This is the bar of a link that keeps a robot's hand level. It joins two eyes with 1,220 mm between their bores. Each eye has a flat weld face 62 mm from its bore, 84 wide and 30 thick, and can be turned to suit you.

From the lower eye, x towards the upper one and y to the rear, a cast cheek comes closest when the arm lies level: a disc of 224 mm radius round (373, −143), in the link's own plane. The bar must pass behind it.

The load is 3 kN, pull or push. A cable conduit runs along the outer side on three clips with M5 screws, 300, 800 and 845 mm from the upper eye. Dusty hall; 300 a year.

A straight bar would run through the cheek, so this one bends once, with its corner 300 mm along and 215 mm behind the line of the eyes. That clears the cheek by 78 mm.

The price is bending: at the bow's crest, 201 mm off the line, 3 kN makes 0.6 kN m. Box tube of 60 × 30 × 5, with the 60 in the plane of the bend, takes it with about 70 MPa. Its 30 mm side is flush with the eyes.

The tube is S235, bent on a 180 mm radius, three times its depth. The long leg stays straight for 863 mm from the upper eye, so all three clips sit on a flat. Their M5 threads are cut in the 5 mm wall, six turns each. It is welded to its eyes on a jig and painted.

The part in CadQuery (millimetres):

```python
"""Levelling tube."""

import math
import cadquery as cq


def polar(r, angle):
    return r * math.cos(math.radians(angle)), r * math.sin(math.radians(angle))


LOWER_ARM = 1220
EYE_NECK = (62, 84)
CLIP_SCREW = 5
LINK_TUBE = (60, 30, 5)
LINK_BEND_R = 180
LINK_KINK = (300, 215)
LINK_ANGLES = (math.degrees(math.atan2(LINK_KINK[1], LINK_KINK[0])), 180 - math.degrees(math.atan2(LINK_KINK[1], LOWER_ARM - LINK_KINK[0])))
LINK_PATH = [polar(EYE_NECK[0], LINK_ANGLES[0]), LINK_KINK, (LOWER_ARM + polar(EYE_NECK[0], LINK_ANGLES[1])[0], polar(EYE_NECK[0], LINK_ANGLES[1])[1])]
LINK_CLIPS = [(LOWER_ARM + polar(s, LINK_ANGLES[1])[0], polar(s, LINK_ANGLES[1])[1]) for s in (845, 800, 300)]

w, h, wall = LINK_TUBE

# The bend starts and ends this far from the kink
setback = LINK_BEND_R * math.tan(math.radians(180 + LINK_ANGLES[0] - LINK_ANGLES[1]) / 2)
bend_start, bend_end = [
    (LINK_KINK[0] - polar(setback, angle)[0], LINK_KINK[1] - polar(setback, angle)[1]) for angle in LINK_ANGLES
]
path = (
    cq.Workplane("XY")
    .moveTo(*LINK_PATH[0])
    .lineTo(*bend_start)
    .tangentArcPoint(bend_end, relative=False)
    .lineTo(*LINK_PATH[2])
    .wire()
)

heading = polar(1, LINK_ANGLES[0])
end = cq.Plane(origin=(*LINK_PATH[0], 0), xDir=(-heading[1], heading[0], 0), normal=(*heading, 0))


def bar(w, h, r):
    """A solid bar with rounded corners along the path."""
    section = cq.Sketch().rect(w, h).vertices().fillet(r).reset()
    return cq.Workplane(end).placeSketch(section).sweep(path)


tube = bar(w, h, 2 * wall).cut(bar(w - 2 * wall, h - 2 * wall, wall))

# Tapped holes for the clips, through the upper wall
clip_holes = (
    cq.Workplane("XY", origin=(0, 0, h / 2))
    .pushPoints(LINK_CLIPS)
    .circle(CLIP_SCREW / 2)
    .extrude(-wall)
)

result = tube.cut(clip_holes)
```
